Each planet gear of a small 4:1 reducer turns on a pin like this, held in a carrier that spins at up to 7,200 rpm in grease. The carrier's flange is 4.7 mm thick with a reamed 2 mm hole; a bearing stands 0.7 mm in front of it and a fixed washer 4.6 mm behind its rear face. The planet is 4 mm wide and runs on two 1.5 x 4 x 2 mm ball bearings, whose inner rings are 2.2 mm outside and must slip on by hand, and it must not rub on the flange. At stall two gear meshes push the planet the same way with 15.2 N each, and with three pins to a reducer the yearly need is 3,000.

Bending at the root of the journal decides the steel. The two meshes add up to 30.4 N, acting in the middle of the planet, 2 mm from the root: 61 N mm / 0.328 mm³ = 186 MPa. The bearings allow no thicker journal, so the pin is 100Cr6, turned, hardened and ground.

The journal is 1.495 mm, which lets the 1.5 mm inner rings slip on. The other end is 2.01 mm for a press fit in the flange, with a 0.4 mm tapered lead-in.

Between them is a collar, 2.5 mm across and 0.3 mm long. It stops the pin at the right depth and holds the planet off the flange. It covers the 2.2 mm inner ring but stays clear of the turning outer one.

The journal is 4 mm long, as wide as the two bearings, and ends 0.3 mm short of the washer.

CAD program (OpenSCAD, mm):

```openscad
// Planet pin.

$fn = 96;

EDGE = 0.2;
FINE_EDGE = 0.1;
LEAD_IN = 0.4;
PRESS = 0.01;
PLANET_BRG_BORE = 1.5;  // 681X
PLANET_BRG_W = 2;
PLANET_W = 2 * PLANET_BRG_W;
PIN_D = 2;
PIN_COLLAR_D = 2.5;
PIN_COLLAR_L = 0.3;  // the collar stops the pin and keeps the planet off the flange
PIN_JOURNAL_D = PLANET_BRG_BORE - 0.005;  // the inner rings slip on
FLANGE_X = 97.7;
FLANGE_END_X = 102.4;
PLANET_X = FLANGE_END_X + PIN_COLLAR_L;

// The half section (radius, z), with z = 0 at FLANGE_X.
module half_section() {
    press_r = (PIN_D + PRESS) / 2;
    collar_r = PIN_COLLAR_D / 2;
    journal_r = PIN_JOURNAL_D / 2;
    collar_z = FLANGE_END_X - FLANGE_X;
    planet_z = PLANET_X - FLANGE_X;
    end_z = planet_z + PLANET_W;

    polygon([
        [0, 0],
        // press fit with its lead-in
        [(PIN_D - EDGE) / 2, 0],
        [press_r, LEAD_IN],
        [press_r, collar_z],
        // collar
        [collar_r, collar_z],
        [collar_r, planet_z - FINE_EDGE],
        [collar_r - FINE_EDGE, planet_z],
        // journal
        [journal_r, planet_z],
        [journal_r, end_z - FINE_EDGE],
        [journal_r - FINE_EDGE, end_z],
        [0, end_z]
    ]);
}

rotate_extrude() half_section();
```
